- Covers the moving knuckle of a prosthetic finger, and keeps its loose hinge rod from sliding out.
- The rod is 3 mm in diameter and 14 mm long, centred on the knuckle axis, which is the datum.
- The finger's lugs and bushes turn about the axis and are 11.2 mm wide. Its tail, 10 mm wide, sweeps a radius of 20.6 mm behind the axis.
- Below lie the finger's foot, 15 mm wide, with its top 3.7 mm under the axis from 3.5 mm in front to 8.5 mm behind, and then a block whose top is 5 mm under the axis.
- The hand's frame leaves a bay 16.6 mm wide that reaches 22.5 mm behind the axis.
- It goes on from the back of the finger, after the rod and before the finger is set into the bay, and must come off for repair.
- Daily wear, knocks and sweat. 1,200 a year.

A thin shell that has to flex over a rod and spring back suits sintered nylon, and at this number it needs no mould.

The shell is a round-edged drum, 16 mm wide and 22.2 mm in radius, with a 1.2 mm wall. That leaves 0.4 mm behind the middle of the sweeping tail, but at the tail's edges the round inner corners of an even wall, 3.3 mm in radius, would leave only 0.06 mm, and sintered nylon varies by more than that. So these inner corners have a radius of 2.5 mm, which leaves 0.3 mm there and a wall of 0.9 mm. Its lower edge is stepped, so that it stands on both the foot and the block behind it. The front is cut down to 3.5 mm above the axis, and the back rises to 12.5 mm, where the finger leaves room.

Inside each flank a 6 mm boss stands 0.2 mm clear of the bushes. It has a blind seat for the rod's end, with 0.1 mm of play and 0.9 mm of nylon behind it. A ramp leads into each seat from the front. As the shroud is pushed on, each flank springs out by 0.6 mm and snaps over the rod. No screw or glue is needed, and the rod can't slide out.

The model, in CadQuery:

```python
"""Knuckle shroud. Stands on foot and block, and springs over the ends of the knuckle rod, which it shuts in."""

import cadquery as cq

BLOCK_W = 16
BLOCK_FRONT = -3.5
BLOCK_TOP = -5
FOOT_BACK = 8.5
FOOT_TOP = -3.7
ROD_D = 3
ROD_LENGTH = 14
ROD_CATCH = 0.6
ROD_PLAY = 0.1
BUSH_FLANGE_T = 0.6
LUG_W = 10
SHROUD_WALL, SHROUD_R, SHROUD_CORNER, SHROUD_TOP, SHROUD_BOSS_D = 1.2, 22.2, 4.5, (18.5, 12.5), 6
SHROUD_ROOM_CORNER = 2.5  # tighter than an even wall would have, to clear the edges of the finger's tail


def rod(d, start, way, length):
    """A cylinder from a point along a direction square to Z."""
    return cq.Workplane(cq.Plane(start, (0, 0, 1), way)).circle(d / 2).extrude(length)


def cross_hole(d, y, z, width):
    """A cylinder along X, centred on the digit's middle plane."""
    return rod(d, (-width / 2, y, z), (1, 0, 0), width)


def drum(width, radius, corner):
    """A round-edged disc about X, such as the room that the tail of a phalanx sweeps."""
    return cross_hole(2 * radius, 0, 0, width).edges("%CIRCLE").fillet(corner)


def rod_room():
    """A shroud's blind seats for the knuckle rod, and the ramps that lead its ends into them."""
    end, catch, d = ROD_LENGTH / 2 + ROD_PLAY, ROD_LENGTH / 2 - ROD_CATCH, ROD_D + ROD_PLAY
    ramp = [(catch, 0), (catch, -d / 2 - 0.4), (end, BLOCK_FRONT)]
    return (
        cq.Workplane("XY", origin=(0, 0, -d / 2))
        .polyline(ramp[::-1] + [(-x, y) for x, y in ramp])
        .close()
        .extrude(d)
        .union(cross_hole(d, 0, 0, 2 * end))
    )


nose = -BLOCK_FRONT
side = (
    cq.Workplane("YZ", origin=(-BLOCK_W, 0, 0))
    .polyline([
        (-nose, FOOT_TOP), (FOOT_BACK + 0.3, FOOT_TOP), (FOOT_BACK + 0.3, BLOCK_TOP), (SHROUD_R + 1, BLOCK_TOP),
        (SHROUD_R + 1, SHROUD_TOP[1]), (SHROUD_TOP[0] - 5, SHROUD_TOP[1]), (nose + 1, nose), (-nose, nose),
    ])
    .close()
    .extrude(2 * BLOCK_W)
    .edges("|X")
    .filter(lambda e: e.Center().z > 0 and e.Center().y < SHROUD_TOP[0])
    .fillet(nose)
)
part = (
    drum(BLOCK_W, SHROUD_R, SHROUD_CORNER)
    .intersect(side)
    .cut(drum(BLOCK_W - 2 * SHROUD_WALL, SHROUD_R - SHROUD_WALL, SHROUD_ROOM_CORNER))
)
inner = LUG_W / 2 + BUSH_FLANGE_T + 0.2
for s in (-1, 1):
    part = part.union(rod(SHROUD_BOSS_D, (s * inner, 0, 0), (s, 0, 0), BLOCK_W / 2 - inner))

result = part.cut(rod_room())
```
